The face closes the front of a robot's head, outdoors and within reach of hands. Millimetres from the neck's centre: x left, y back, z up; all is symmetrical.

- Lids sweep a radius of 38 round the eyes at (±67, −66, 103).
- Brow stems, 5 thick, come forward at x ±55 and travel from z 159 to 183.
- Ear hubs, 43 across, turn at y 15, z 108.
- Upper lip cranks turn at x ±20, z 24, carrying pins with 4.4 heads at radius 14, 45° up and down.
- The lip's middle buttons on at x 0, z 25, over a 3 mm pin with a 4.4 head.
- The moving chin is 78 wide at its top, z 10; its sides spread along lines toward x ±70 at z −42, which run off the skin before they get there.
- 2.9 tapping screws come from behind at (±78, −50, 57) and (±110, 0, 140).
- A skull cap takes over behind a line that curves from y −82, z 220 through y −12, z 182 to y 15, z 128, drops to z 85, runs back to y 38, z 20 and drops again.
- The neck comes up from below, and the head nods and leans 30° each way on it: the skin stays above a line from y −46, z −24 through y 20, z −19 toward y 130, z 4.

Two a year.

A doubly curved skin with this many openings, needed twice a year, is a print: resin, 2.5 mm thick, then painted. The screw bosses and the lip's headed pin grow with it, so nothing is glued on.

Each opening is the moving part plus its play. The eye sockets are 82 mm across, 3 mm clear of the lids, and turned 18° outward so that the eyes can be seen from the side. The ear holes are 44.5 mm, the brow slots 6.4 mm wide. The lip pins run in curved slots of 4.8 mm, which their heads just pass.

The mouth opening is 0.8 mm wider than the chin on each side and ends at z 18, 8 mm above it; that gap lies between the lips and reads as the mouth.

All four screws enter from behind, so the front shows none. A nose is printed on in the middle.

The part in CadQuery (millimetres):

```python
"""Face."""

from math import asin, atan2, cos, degrees, hypot, pi, radians, sin
import cadquery as cq


def polar(r, angle):
    return r * cos(radians(angle)), r * sin(radians(angle))


Y = cq.Vector(0, 1, 0)
SIDES = {1: "Left", -1: "Right"}
HEAD_ROWS = [(-55, -22, 22, -66, 6, 2.2, 2.2), (-46, -44, 44, -86, 52, 2.2, 2.2), (-22, -69, 69, -102, 90, 2.3, 2.2), (12, -92, 92, -110, 104, 2.4, 2.2), (55, -113, 113, -108, 113, 2.7, 2.2), (103, -125, 125, -101, 118, 3.1, 2.3),
             (160, -122, 122, -101, 117, 3.1, 2.3), (200, -111, 111, -95, 106, 2.9, 2.3), (226, -93, 93, -82, 88, 2.7, 2.3), (242, -64, 64, -57, 61, 2.5, 2.3), (249, -24, 24, -20, 24, 2.4, 2.3)]
HEAD_WALL = 2.5
HAIRLINE, NAPE = [(-130, 221), (-82, 220), (-45, 210), (-12, 182), (9, 148), (15, 128)], [(15, 85), (38, 20)]  # y, z
NECK_OPENING = [(-76, -80), (-46, -24), (20, -19), (130, 4), (130, -80)]  # y, z
CHIN_CUT = [(39, 10), (70, -42), (70, -70)]
CHIN_BACK = -46
MOUTH = (38, 18)
EYE = (67, -66, 103)
SOCKET_D = 82
SOCKET_SPLAY = 18
BROW_X = 55
BROW_Z = 165
LIP_X = 20
LIP_CRANK = 14
LIP_Z = 24
EAR = (131, 15, 108)
EAR_HUB_D = 43
UPPER_LIP = (165, (0, 53.5), [(-44, 27, 1.5, 3), (-35, 24.5, 5, 9), (-14, 26, 6.5, 9), (0, 25, 5.6, 9), (14, 26, 6.5, 9), (35, 24.5, 5, 9), (44, 27, 1.5, 3)])
FACE_SCREW = (78, -46, 57)
TEMPLE_SCREW = (110, 8, 140)


def block(x0, x1, y0, y1, z0, z1):
    return cq.Workplane("XY").box(abs(x1 - x0), abs(y1 - y0), abs(z1 - z0)).translate(((x0 + x1) / 2, (y0 + y1) / 2, (z0 + z1) / 2))


def rod(d, start, way, length):
    return cq.Solid.makeCylinder(d / 2, length, cq.Vector(*start), cq.Vector(*way))


def last_before(values, key):
    """The index of the last of these rising values that is not above key."""
    return sum(v <= key for v in values) - 1


def running(lengths):
    """The distance from the start to each joint."""
    totals = [0]
    for length in lengths:
        totals.append(totals[-1] + length)
    return totals


def faired(rows, key):
    """The row at key, on curves through the rows that never overshoot them."""
    k = min(max(last_before([r[0] for r in rows], key), 0), len(rows) - 2)
    rate = lambda i: [(v - u) / (rows[i + 1][0] - rows[i][0]) for u, v in zip(rows[i], rows[i + 1])]
    slope = lambda i: [2 * p * q / (p + q) if p * q > 0 else 0 for p, q in zip(rate(max(i - 1, 0)), rate(min(i, len(rows) - 2)))]
    h = rows[k + 1][0] - rows[k][0]
    t = (key - rows[k][0]) / h
    return [(1 + 2 * t) * (1 - t) ** 2 * a + t * (1 - t) ** 2 * h * p + t * t * (3 - 2 * t) * b + t * t * (t - 1) * h * q for a, b, p, q in zip(rows[k], rows[k + 1], slope(k), slope(k + 1))][1:]


def spread(first, last, count):
    return [first + (last - first) * k / count for k in range(count + 1)]


def oval(z, x0, x1, y0, y1, n):
    """A level section; n: (front, back), 2 an ellipse, 4 nearly square."""
    x, half, mid, edges = (x0 + x1) / 2, (x1 - x0) / 2, (y0 + y1) / 2, []
    for deep, power in zip((y0 - mid, y1 - mid), n):
        fine = [cq.Vector(x + half * abs(cos(t)) ** (2 / power) * (1 if t < pi / 2 else -1), mid + deep * round(sin(t), 9) ** (2 / power), z) for t in spread(0, pi, 200)]
        run = running((b - a).Length for a, b in zip(fine, fine[1:]))
        spots = [(last_before(run, s), s) for s in spread(0, run[-1], 12)[1:-1]]
        points = [fine[0], *(fine[i] + (fine[i + 1] - fine[i]) * ((s - run[i]) / (run[i + 1] - run[i])) for i, s in spots), fine[-1]]
        tangents = [Y * (way * deep / abs(deep) * run[-1] / 12) for way in (1, -1)]
        edges.append(cq.Edge.makeSpline(points, tangents=tangents, parameters=list(range(13)), scale=False))
    return cq.Wire.assembleEdges(edges)


def sculpted(rows, wall=0, count=24):
    """A smooth solid through rows (z, x0, x1, y0, y1, n front, n back), or what lies wall inside it."""
    steps = running(hypot(b[0] - a[0], max(abs(v - u) for u, v in zip(a[1:5], b[1:5]))) for a, b in zip(rows, rows[1:]))
    table, wires = [(s, *r) for s, r in zip(steps, rows)], []
    for s in spread(0, steps[-1], count):
        r, ahead = faired(table, s), faired(table, s + 0.1)
        lean = [atan2((ahead[i] - r[i]) * (-1) ** i, ahead[0] - r[0]) for i in range(1, 5)]
        mean = sum(lean) / 4
        sizes = [r[i] - wall * (-1) ** i * (1 - sin(mean) * sin(a)) / cos(a) for i, a in zip(range(1, 5), lean)]
        wires.append(oval(r[0] + wall * sin(mean), *sizes, (r[5], r[6])))
    return cq.Solid.makeLoft(wires)


PIN_D, PIN_HEAD = 3, 4.4


def skull(depth=0):
    return sculpted(HEAD_ROWS, depth)


def make_nose():
    """A round-ended cone, deeper than it is wide, leaning back."""
    lean = degrees(asin((17 - 6) / 58))
    (u0, v0), (u1, v1), (u2, v2) = polar(17, lean), polar(6, lean), polar(6, 50)
    nose = (
        cq.Workplane("XZ")
        .moveTo(0, -17)
        .threePointArc(polar(17, -40), (u0, v0))
        .lineTo(u1, 58 + v1)
        .threePointArc((u2, 58 + v2), (0, 58 + 6))
        .close()
        .revolve(360, (0, 0), (0, 1))
    )
    stretch = cq.Matrix([[1.35, 0, 0, 0], [0, 1, 0, 0], [0, 0, 1, 0]])
    place = cq.Plane(origin=(0, -108, 52), xDir=(0, 1, -0.3), normal=(0, 0.3, 1))
    return cq.Workplane(obj=nose.val().transformGeometry(stretch).moved(place.location))


def hair():
    """What the skull cap covers."""
    return (
        cq.Workplane("YZ", origin=(-140, 0, 0))
        .spline(HAIRLINE, tangents=[(1, 0), (0, -1)])
        .lineTo(*NAPE[0])
        .spline(NAPE[1:], tangents=[(0, -1), (0, -1)], includeCurrent=True)
        .lineTo(NAPE[-1][0], -90)
        .lineTo(150, -90)
        .lineTo(150, 280)
        .lineTo(HAIRLINE[0][0], 280)
        .close()
        .extrude(280)
    )


def chin(grow, top):
    half = [(CHIN_CUT[0][0] + grow, top), *((x + grow, z) for x, z in CHIN_CUT)]
    return (
        cq.Workplane("XZ", origin=(0, -130, 0))
        .polyline(half + [(-x, z) for x, z in half[::-1]])
        .close()
        .extrude(-(CHIN_BACK + 1 + 130))
    )


def crank_slot():
    r = (PIN_HEAD + 0.4) / 2
    inner, outer = LIP_CRANK - r, LIP_CRANK + r
    return (
        cq.Workplane("XZ", origin=(LIP_X, -125, LIP_Z))
        .moveTo(*polar(outer, -46))
        .threePointArc((outer, 0), polar(outer, 46))
        .threePointArc((polar(LIP_CRANK, 46)[0] + polar(r, 136)[0], polar(LIP_CRANK, 46)[1] + polar(r, 136)[1]), polar(inner, 46))
        .threePointArc((inner, 0), polar(inner, -46))
        .threePointArc((polar(LIP_CRANK, -46)[0] + polar(r, -136)[0], polar(LIP_CRANK, -46)[1] + polar(r, -136)[1]), polar(outer, -46))
        .close()
        .extrude(-30)
    )


def middle_peg():
    """It holds the lip's middle on the shell; the lip is buttoned over its head."""
    radius, (_, centre), rows = UPPER_LIP
    r, head = PIN_D / 2, PIN_HEAD / 2
    return (
        cq.Workplane("XY", origin=(0, centre - radius - 6, rows[3][1]))
        .polyline([(0, 9), (r, 9), (r, 2.4), (head, 2.2), (head, 1.2), (0.6 * head, 0), (0, 0)])
        .close()
        .revolve(360, (0, 0), (0, 1))
    )


def make_face_shell():
    splay = radians(SOCKET_SPLAY)
    face = cq.Workplane(obj=skull()).union(make_nose()).cut(skull(HEAD_WALL))

    inside = skull(1)
    for s in SIDES:
        posts = (
            block(s * (TEMPLE_SCREW[0] - 4.5), s * 130, -13, 0, TEMPLE_SCREW[2] - 5, TEMPLE_SCREW[2] + 5)
            .union(rod(8, (s * FACE_SCREW[0], FACE_SCREW[1] - 4, FACE_SCREW[2]), (0, -1, 0), 50))
            .intersect(inside)
        )
        face = face.union(posts)

    neck = cq.Workplane("YZ", origin=(-140, 0, 0)).polyline(NECK_OPENING).close().extrude(280)
    face = face.cut(hair()).cut(neck).cut(chin(0.8, MOUTH[1]))
    face = face.cut(crank_slot()).cut(crank_slot().mirror("YZ"))

    for s in SIDES:
        brow = (
            cq.Workplane("XZ", origin=(s * BROW_X, -120, BROW_Z + 6.5))
            .slot2D(25 + 2 * 3.2, 2 * 3.2, 90)
            .extrude(-35)
        )
        face = (
            face.cut(rod(SOCKET_D, (s * EYE[0], *EYE[1:]), (s * sin(splay), -cos(splay), 0), 70))
            .cut(rod(EAR_HUB_D + 1.5, (s * 100, *EAR[1:]), (s, 0, 0), 40))
            .cut(brow)
        )
        for spot in [(s * FACE_SCREW[0], FACE_SCREW[1] - 4, FACE_SCREW[2]), (s * TEMPLE_SCREW[0], 0, TEMPLE_SCREW[2])]:
            face = face.cut(rod(2.3, spot, (0, -1, 0), 11))

    return face.union(middle_peg())


result = make_face_shell()
```
